- Ten of these stand side by side at 0.8 pitch in a connector housing. Each carries four press-fit contacts; 3,000,000 a year.
- Datum (mm): x back from the port's mouth, z up from the board.
- Contacts: 0.2 thick, 0.7 wide, in the wafer's middle plane. From x 49.8 they run back at z 5.25, 7.25, 16.95 and 18.95, then down at x 51.5, 53.8, 56.1 and 58.4, to shoulders 1.8 wide with tops at z 1.5. Their beams reach forward, free.
- Pressing into the board pushes each contact up with about 19 N.
- Housing: roof groove 0.56 wide, z 22 to 22.6 at its rear end (x 60.25), narrowing by 0.5° a side towards the mouth, which presses down; slot 0.56 x 1.82 at z 2.2, x 48.8 to 49.8, narrowing by 4° a side towards the mouth; hollow ahead of x 49.8 with its roof at z 14.6, falling to 14.54 at a ledge facing the mouth at x 42.6.
- A cover closes the rear at x 60.3.
- Signal pairs should come near 100 ohms. V-0.

At three million a year, with contacts too slender to be pressed in alone, the plastic is moulded round them while they still hang in their lead frame. PPS-GF40 is stiff and available as V-0. The body is 0.78 thick, which leaves 0.02 between neighbours.

The contacts' shoulders bear in the foot of the wafer. The load leaves at the top through a tapering rib, 0.54 wide at most, in the roof groove: 76 N on about 4.4 mm² is 17 MPa. A tapered tenon locates the foot.

A snap arm 0.8 deep reaches 7.25 forward to a barb that hooks behind the ledge. It bends by about 0.36 on the way in, a strain of 1.5 x 0.8 x 0.36 / 7.25² = 0.8%, and only once. But this stretches its upper side, where a sharp corner with the body could double the strain to 1.6%, and PPS-GF40 breaks at about 1.7%. So a notch 0.8 x 0.8 is cut into the body's front edge just above the arm, with a radius of 0.4 in its lower inner corner, like the one below the arm. At half the arm's depth, this radius raises the strain by only about a fifth, to 1.0%.

Slots 1.2 wide follow the contacts and bare them to air, which raises the impedance. Webs 0.9 long between the slots hold the metal. The lowest contact, which carries the lower port's signal pairs, is too short for straight slots. Two strips 0.7 wide and 0.6 apart make about 150 ohms in air, so wholly in plastic with a permittivity of 4 they would make about 150 / √4 = 75, a quarter short of 100. So this contact has a bent slot, which bares its middle line from x 50.7 round the bend and down to z 2.4, 58% of its length above the shoulders. In the slot the field still reaches some plastic, which makes a permittivity of about 1.75. The mean is 0.58 x 1.75 + 0.42 x 4 = 2.7, and 150 / √2.7 is about 91 ohms. The rear edge stops at x = 59.75, which leaves 0.55 for the gate's vestige.

The part in CadQuery (millimetres):

```python
"""Wafer."""

from math import atan2, ceil, degrees, hypot, radians, sqrt, tan
import cadquery as cq

T, R = 0.25, 0.3  # sheet, inside bend radius
FIT, SNUG = 0.02, 0.05  # clearance in guides, at stops
PORT_H = 8.95
MODULE_H = 8.55
PORT_L = 48.8
CARD_T = 1.0
CARD_UP = 2.25
PITCH = 0.8
SEPARATOR_H = 5.8
L = 60.0
H = 2 * (PORT_H + T) + SEPARATOR_H
MID = H / 2
DRAFT = 0.5
BACK = L + R - SNUG
CARD_ZS = [MID + side * ((SEPARATOR_H + PORT_H - MODULE_H + CARD_T) / 2 + CARD_UP) for side in (-1, 1)]
HOLLOW_H = 5.0
ROWS = [(z, side) for z in CARD_ZS for side in (-1, 1)]  # card, and the side of it that the beam touches
WAFER_T = PITCH - FIT
WAFER_X, WAFER_Z, WAFER_TOP = PORT_L + 1.0, 0.8, 22.0
WAFER_BACK = BACK - 0.5  # leaves room before the rear cover for the gate's vestige
RIB_W, RIB_H = 0.54, 0.6  # on top: it runs in its own groove in the roof, which presses the wafer into the board
TENON_Z, TENON_W, TENON_H, TENON_TAPER = 2.2, 0.54, 1.8, 4  # at the foot: it stands in its own slot in the front wall
AIR_W, AIR_L, WEB = 1.2, 6.0, 0.9  # air slots along the contacts: about 89 to 96 ohms a pair
HOOK_X, ARM_H, BARB_H, BARB_L = 42.6, 0.8, 0.4, 0.9  # a snap arm reaches forward into the nose
NOTCH = 0.8  # above the arm's root: makes room for a radius in the corner that is stretched on the way in
LEAF, LEAD_W, LEAD_Z, LEAD_CORNER = 0.2, 0.7, 1.0, 1.2
LEAD_X, LEAD_PITCH = 51.5, 2.3  # where the first contact runs down, and the step to the next
ANCHOR, ANCHOR_Z = (1.8, 1.3), 0.2


def lead_path(row):
    """The middle line of a contact's body, from the root of its beam to its anchor."""
    card, side = ROWS[row]
    x, z = LEAD_X + row * LEAD_PITCH, card + side * LEAD_Z
    return [(WAFER_X, z), (x - LEAD_CORNER, z), (x, z - LEAD_CORNER), (x, ANCHOR_Z)]


def make_contact(row):
    """The part of a contact that lies in the wafer: its body and its anchor."""
    (_, z), (corner_x, _), (x, corner_z), _ = lead_path(row)
    setback = LEAD_W * tan(radians(22.5))
    ax, az = corner_x - setback, z - LEAD_W  # centres of the two bends
    bx, bz = x - LEAD_W, corner_z - setback
    inner, outer = LEAD_W / 2, 1.5 * LEAD_W
    i, o = inner / sqrt(2), outer / sqrt(2)
    return (
        cq.Workplane("XZ")
        .moveTo(WAFER_X, az + outer)
        .lineTo(ax, az + outer)
        .tangentArcPoint((ax + o, az + o), relative=False)
        .lineTo(bx + o, bz + o)
        .tangentArcPoint((bx + outer, bz), relative=False)
        .lineTo(bx + outer, ANCHOR_Z)
        .lineTo(bx + inner, ANCHOR_Z)
        .lineTo(bx + inner, bz)
        .tangentArcPoint((bx + i, bz + i), relative=False)
        .lineTo(ax + i, az + i)
        .tangentArcPoint((ax, az + inner), relative=False)
        .lineTo(WAFER_X, az + inner)
        .close()
        .extrude(LEAF / 2, both=True)
        .moveTo(x, ANCHOR_Z + ANCHOR[1] / 2)
        .rect(*ANCHOR)  # its shoulders bear in the wafer
        .extrude(LEAF / 2, both=True)
    )


def air_slots(row):
    """Middle, length and angle of each slot that bares a contact's body."""
    path = lead_path(row)
    path[0] = (path[0][0] + WEB / 2, path[0][1])
    path[-1] = (path[-1][0], path[-1][1] + ANCHOR[1] + WEB / 2)
    for (x, z), (end_x, end_z) in zip(path, path[1:]):
        dx, dz = end_x - x, end_z - z
        run = hypot(dx, dz)
        count = ceil(run / AIR_L) if run > AIR_W + WEB + FIT else 0
        for i in range(count):
            along = (i + 0.5) / count
            yield (x + dx * along, z + dz * along), run / count - WEB, degrees(atan2(dz, dx))


def bent_slot():
    """The air slot of the lowest contact, which is too short for straight ones: it follows the bend."""
    _, _, (x, z), _ = lead_path(0)
    half = AIR_W / 2
    d = half / sqrt(2)
    start_x = WAFER_X + WEB + d  # centres of its round ends
    start_z = z + x - start_x
    end_z = ANCHOR_Z + ANCHOR[1] + WEB + half
    return (
        cq.Workplane("XZ")
        .moveTo(x - half, z - half * tan(radians(22.5)))
        .lineTo(x - half, end_z)
        .threePointArc((x, end_z - half), (x + half, end_z))
        .lineTo(x + half, z)
        .tangentArcPoint((x + d, z + d), relative=False)
        .lineTo(start_x + d, start_z + d)
        .threePointArc((start_x - d, start_z + d), (start_x - d, start_z - d))
        .close()
        .extrude(WAFER_T, both=True)
    )


top, hook = MID + HOLLOW_H / 2 - 2 * SNUG, HOOK_X - SNUG
wafer = (
    cq.Workplane("XZ")
    .polyline([
        (WAFER_X, WAFER_Z), (WAFER_BACK, WAFER_Z), (WAFER_BACK, WAFER_TOP), (WAFER_X, WAFER_TOP),
        (WAFER_X, top + NOTCH), (WAFER_X + NOTCH, top + NOTCH), (WAFER_X + NOTCH, top),
        (hook, top), (hook, top + BARB_H), (hook - BARB_L, top - 0.1),
        (hook - BARB_L, top - ARM_H), (WAFER_X, top - ARM_H),
    ])
    .close()
    .extrude(WAFER_T / 2, both=True)
    .edges(cq.selectors.NearestToPointSelector((WAFER_X, 0, top - ARM_H)))
    .fillet(ARM_H / 2)
    .edges(cq.selectors.NearestToPointSelector((WAFER_X + NOTCH, 0, top)))
    .fillet(ARM_H / 2)
)

for row in range(len(ROWS)):
    for middle, length, angle in air_slots(row):
        wafer = wafer.cut(
            cq.Workplane("XZ").center(*middle).slot2D(length, AIR_W, angle).extrude(WAFER_T, both=True)
        )

wafer = wafer.cut(bent_slot())

# the rib has its full size at BACK, and narrows towards the mouth
narrowing = 2 * (BACK - WAFER_BACK) * tan(radians(DRAFT))
rib = (
    cq.Workplane("ZY", origin=(WAFER_BACK, 0, WAFER_TOP))
    .rect(2 * RIB_H - narrowing, RIB_W - narrowing)
    .extrude(WAFER_BACK - WAFER_X, taper=DRAFT)
)
tenon = (
    cq.Workplane("ZY", origin=(WAFER_X, 0, TENON_Z))
    .rect(TENON_H, TENON_W)
    .extrude(WAFER_X - PORT_L, taper=TENON_TAPER)
)
wafer = wafer.union(rib).union(tenon)

for row in range(len(ROWS)):
    wafer = wafer.cut(make_contact(row))

result = wafer
```
